Design the store-end section of an overhead runway: 5,875 mm long and 400 mm square outside, to match the next section. Six a year.

Measure x from the splice end, y from the centre line.

- Splice: plates inside, each with M12 at x 45, 95, 145 and 21 either side of its middle. Two each in top and bottom, at y −110 and 25; one in each side, 50 above mid-height. The outside stays flush.
- Top: rack M8 at y 90, every 125 from x 62.5 to 4,937.5. Switch cam, four M8 at ±22 × ±14 about x 4,683, y −110. End stop, M16 at x 5,675, y −140, −75, 25, 150.
- Underside: hangers, M12 at x 247 and 2,162, y ±135. Cables need 90 mm at x 5,325.

Supports sit at x 4,455 and 5,325, and 825 beyond the splice. A carriage weighs 15 kN and twists the beam with 20 kN m.

Twist decides the section. A closed square tube with a 12 mm wall has a torsion constant of 388³ × 12 = 7.0 × 10⁸ mm⁴. Over the 5,280 mm span, 20 kN m at the middle turns it 0.47 mrad, and 15 kN bends it 0.47 mm. Bending stress is below 10 MPa, so strength isn't the limit.

The tube is S355 hollow section, sawn to length. It is drilled last, after any welding on it, because seams pull the tube.

The 12 mm wall also serves the holes. A countersink for M12 goes 6.75 mm deep and leaves 5.25 mm under the cone, so the 36 splice screws sit flush. The other screws are tapped straight into the wall, which saves nuts that nobody could reach inside a closed tube. The cable hole is a plain 90 mm bore over the column.

The part in FreeCAD (millimetres):

```python
"""Near beam. The solid's origin is the middle of the tube, so the splice end lies at x = -2937.5."""

import FreeCAD as App
import Part
from FreeCAD import Vector

X, Y, Z = Vector(1, 0, 0), Vector(0, 1, 0), Vector(0, 0, 1)
SIDES = (-1, 1)
CLEAR = {5: 5.5, 6: 6.6, 8: 9, 10: 11, 12: 13.5, 16: 17.5, 20: 22, 24: 26}
COUNTERSINK = 27
CABLE_WAY = 90
BEAM_OUTLETS = [(-7900, 3430), (-16300, 3430)]
BEAM, BEAM_WALL, BEAM_Z, BEAM_START, SECTION = 400, 12, 3500, -17075, 5875
FISH_SCREWS = [(a * x, b * 21) for a in SIDES for x in (45, 95, 145) for b in SIDES]
FISH_Y, FISH_Z = (-110, 25), 50  # in top and bottom, and in the sides
X_STOPS = (-16990, 350)
X_STOP = (60, 520, 60)
X_STOP_SCREWS = (-140, -75, 25, 150)
X_CAM_Y = -110
X_SWITCH_X = -300
HANGERS = (-16570, -14540, -12660, -10480, -8920, -6740, -5150, -3235)
HANGER_SCREWS = [(72, -135), (72, 135)]
DAMPER = (45, 190, 75)
DAMPER_AT = (500, -25, -60)
DOG, DOG_SCREWS = (80, 60, 35), [(a * 22, b * 14) for a in SIDES for b in SIDES]
SWITCH_LEAD = 12
LONG_RACK, SHORT_RACK, RACK_SCREW_PITCH = 2000, 500, 125
X_RACK_Y = 90
X_RACK_START = BEAM_START + 2 * RACK_SCREW_PITCH
X_RACKS = [LONG_RACK] * 8 + [SHORT_RACK]


def on(points, z):
    """Points of a plan, at height z."""
    return [(p[0], p[1], z) for p in points]


def on_y(points, y):
    return [(p[0], y, p[1]) for p in points]


def shifted(points, du, dv):
    return [(u + du, v + dv) for u, v in points]


def holes(points, along, diameter, depth):
    return [Part.makeCylinder(diameter / 2, depth, p, along) for p in points]


def countersunk_holes(points, along, depth):
    sink = (COUNTERSINK - CLEAR[12]) / 2
    tools = []
    for p in points:
        cone = Part.makeCone(COUNTERSINK / 2, CLEAR[12] / 2, sink, p, along)
        shank = Part.makeCylinder(CLEAR[12] / 2, depth - sink, p + along * sink, along)
        tools.append(cone.fuse(shank))
    return tools


def rounded_bar(length, width, radius):
    """A square bar along x, centred on the origin, with its long edges rounded."""
    bar = Part.makeBox(length, width, width, Vector(-length / 2, -width / 2, -width / 2))
    return bar.makeFillet(radius, [e for e in bar.Edges if e.BoundBox.XLength > length / 2])


def tube(length, width, wall):
    """Hollow section, with an outer corner radius of two walls."""
    return rounded_bar(length, width, 2 * wall).cut(rounded_bar(length, width - 2 * wall, wall))


def fish_walls(x):
    """The screws on the outer face of each wall at a splice, and the way out."""
    walls = []
    for s in SIDES:
        for y in FISH_Y:
            walls.append((on(shifted(FISH_SCREWS, x, y), BEAM_Z + s * BEAM / 2), Z * s))
        walls.append((on_y(shifted(FISH_SCREWS, x, BEAM_Z + FISH_Z), s * BEAM / 2), Y * s))
    return walls


BEAM_TOP = BEAM_Z + BEAM / 2
SECTION_X = [BEAM_START + (k + 0.5) * SECTION for k in range(3)]
SPLICES = [BEAM_START + k * SECTION for k in (1, 2)]
X_REACH = DAMPER_AT[0] + DAMPER[1]
RACK_SCREWS = [(X_RACK_START + (k + 0.5) * RACK_SCREW_PITCH, X_RACK_Y) for k in range(sum(X_RACKS) // RACK_SCREW_PITCH)]
X_LIMITS = [x - s * (X_STOP[0] / 2 + X_REACH) for s, x in zip(SIDES, X_STOPS)]
X_CAMS = [(x + X_SWITCH_X + s * (DOG[0] / 2 - SWITCH_LEAD), X_CAM_Y) for s, x in zip(SIDES, X_LIMITS)]


def beam_section(index):
    def own(points):
        return [Vector(x - SECTION_X[index], y, z - BEAM_Z) for x, y, z in points if abs(x - SECTION_X[index]) < SECTION / 2]

    tools = holes(own(on(RACK_SCREWS, BEAM_TOP)), -Z, 8, BEAM_WALL)
    tools += holes(own([p for x, y in X_CAMS for p in on(shifted(DOG_SCREWS, x, y), BEAM_TOP)]), -Z, 8, BEAM_WALL)
    tools += holes(own([(x, y, BEAM_TOP) for x in X_STOPS for y in X_STOP_SCREWS]), -Z, 16, BEAM_WALL)
    tools += holes(own([p for x in HANGERS for p in on(shifted(HANGER_SCREWS, x, 0), BEAM_TOP - BEAM)]), Z, 12, BEAM_WALL)
    tools += holes(own([(0, 0, BEAM_TOP - BEAM)]), Z, CABLE_WAY, BEAM_WALL)
    tools += holes(own(on_y(BEAM_OUTLETS, BEAM / 2)), -Y, CABLE_WAY, BEAM_WALL)
    for x in SPLICES:
        for points, out in fish_walls(x):
            tools += countersunk_holes(own(points), -out, BEAM_WALL)
    return tube(SECTION, BEAM, BEAM_WALL).cut(tools)


result = beam_section(2)
Part.show(result)
```
